A spraying drone's battery hangs in an opening of its airframe, 220 x 106 mm with 10 mm corners, and is lifted out by hand many times a day. It has that size at its waist, 28 mm below the deck's top, and widens from there by 1.5° a side both upward and downward, to 221.5 x 107.5 mm at the top. The datum is the opening's centre at the deck's top. The case holds fourteen pouch cells, each 14.2 x 88 x 160 mm, at 14.4 mm pitch and 5.5 kg in all. A circuit board sits 10 mm above the deck on screws at ±116 by ±32 mm. A plug of 22 x 48 mm points down through the case 132 mm to the left; its socket floats only 0.5 mm. A lid of 300 x 104 mm screws down at ±142 by ±44 mm, 14 mm up. A latch on the deck hooks over the lid's lug, which is 34 mm wide and stands out 4.5 mm at the middle of the back. Landings triple the pack's 6.4 kg, and a cell fault must not feed a fire. 15,000 a year.

The case is a deep tub with a flange that rests on the deck, so the pack's 190 N in a hard landing goes straight into the airframe. Lithium cells call for a flame-retardant plastic: PC-ABS V0, injection-moulded.

The tub is 218 x 104 mm at the top and 168 mm deep, with 2.2 mm walls and a 2 mm floor. It narrows by 0.8° so that it leaves the mould. Even at the floor the inside is about 209 mm long, and the cells need 201.

If the whole tub fitted closely it would jam, and if it fitted loosely the plug would take side loads. So eight narrow ribs, 70 mm deep, guide it with 0.15 mm of play a side at the opening's waist, inside the socket's 0.5 mm of float. They taper too, so the pack finds its place as it drops.

Posts on the flange carry the board and the lid's screws. A small lug at the back continues the lid's catch.

The model, in FreeCAD:

```python
"""Battery case."""

import FreeCAD as App
import Part
from FreeCAD import Vector
from math import cos, radians, sin, tan


def four(x, y):
    return [(x, y), (-x, y), (-x, -y), (x, -y)]


DRAFT = 1.5
PIN_DRAFT = 0.6
COVER_WALL = 2
PILOT = {2.2: 1.75, 2.9: 2.3, 3.5: 2.8, 4.2: 3.3}  # pilot holes of thread-forming screws
FRAME_HALF = 28
BAY_SIZE = (220, 106)
SOCKET_X = -132
SOCKET_SIZE = (22, 48, 3)
CASE_SIZE, CASE_DEPTH, CASE_FLANGE, CASE_SCREWS = (218, 104, 9), 168, (300, 104, 10), four(142, 44)
PACK_BOARD_Z = 10
PACK_BOARD_SCREWS = four(116, 32)
GUIDE_PLAY, GUIDE_LENGTH, GUIDES = 0.15, 70, (80, 28)  # ribs on the case centre it in the bay, so that the plug takes no side load
LUG = (34, 13, 2)


def oblong(size, x, y, z, inset=0):
    """The wire of a rectangle (length, width, corner radius) at height z, with every side moved in by inset."""
    length, width, radius = size
    radius = radius and max(radius - inset, 0.4)
    bends = []
    for i, j, start in ((1, -1, -90), (1, 1, 0), (-1, 1, 90), (-1, -1, 180)):
        cx = x + i * (length / 2 - inset - radius)
        cy = y + j * (width / 2 - inset - radius)
        angles = [radians(start + turn) for turn in (0, 45, 90)]
        bends.append([Vector(cx + radius * cos(a), cy + radius * sin(a), z) for a in angles])
    edges = []
    for bend, following in zip(bends, bends[1:] + bends[:1]):
        if radius:
            edges.append(Part.Arc(*bend).toShape())
        edges.append(Part.LineSegment(bend[2], following[0]).toShape())
    return Part.Wire(edges)


def block(size, z0, z1, edge=0, inset=0, draft=DRAFT, x=0, y=0):
    """An oblong drawn from z0 to z1, narrowing by the draft, with its far edge rounded."""
    far_inset = inset + abs(z1 - z0) * tan(radians(draft))
    solid = Part.makeLoft([oblong(size, x, y, z0, inset), oblong(size, x, y, z1, far_inset)], True, True)
    if edge:
        far = [e for e in solid.Edges if all(abs(v.Z - z1) < 1e-4 for v in e.Vertexes)]
        solid = solid.makeFillet(edge, far)
    return solid


def peg(d, z0, z1, x, y, draft=PIN_DRAFT):
    """A boss or core pin, d across at z0 and narrowing toward z1."""
    height = abs(z1 - z0)
    return Part.makeCone(d / 2, d / 2 - height * tan(radians(draft)), height, Vector(x, y, z0), Vector(0, 0, z1 - z0))


length, width = (size - 2 * GUIDE_PLAY + 2 * (FRAME_HALF + 2.5) * tan(radians(0.8)) for size in BAY_SIZE)
ribs = [block((3.4, width, 0), 2.5, -GUIDE_LENGTH, draft=0.8, x=side * GUIDES[0]) for side in (1, -1)]
ribs += [block((length, 3.4, 0), 2.5, -GUIDE_LENGTH, draft=0.8, y=side * GUIDES[1]) for side in (1, -1)]
flange = block(CASE_FLANGE, 2.5, 0, draft=0.8)
lug = block(LUG, 2.5, 0, draft=0.8, y=CASE_FLANGE[1] / 2 - 2)

case = block(CASE_SIZE, 2.5, -CASE_DEPTH, 5, draft=0.8)
case = case.multiFuse(ribs + [flange, lug]).removeSplitter()
case = case.cut(block(CASE_SIZE, 2.5, COVER_WALL - CASE_DEPTH, 3, inset=2.2, draft=0.8))

bosses = [peg(6.4, 2.5, PACK_BOARD_Z, x, y) for x, y in PACK_BOARD_SCREWS]
bosses += [peg(7, 2.5, 14, x, y) for x, y in CASE_SCREWS]
case = case.multiFuse(bosses)

pilots = [peg(PILOT[2.9], PACK_BOARD_Z, 1.5, x, y) for x, y in PACK_BOARD_SCREWS]
pilots += [peg(PILOT[3.5], 14, 2, x, y) for x, y in CASE_SCREWS]
socket = block(SOCKET_SIZE, 2.5, 0, inset=-0.4, x=SOCKET_X)
case = case.cut(pilots + [socket])

result = case.removeSplitter()
Part.show(result)
```
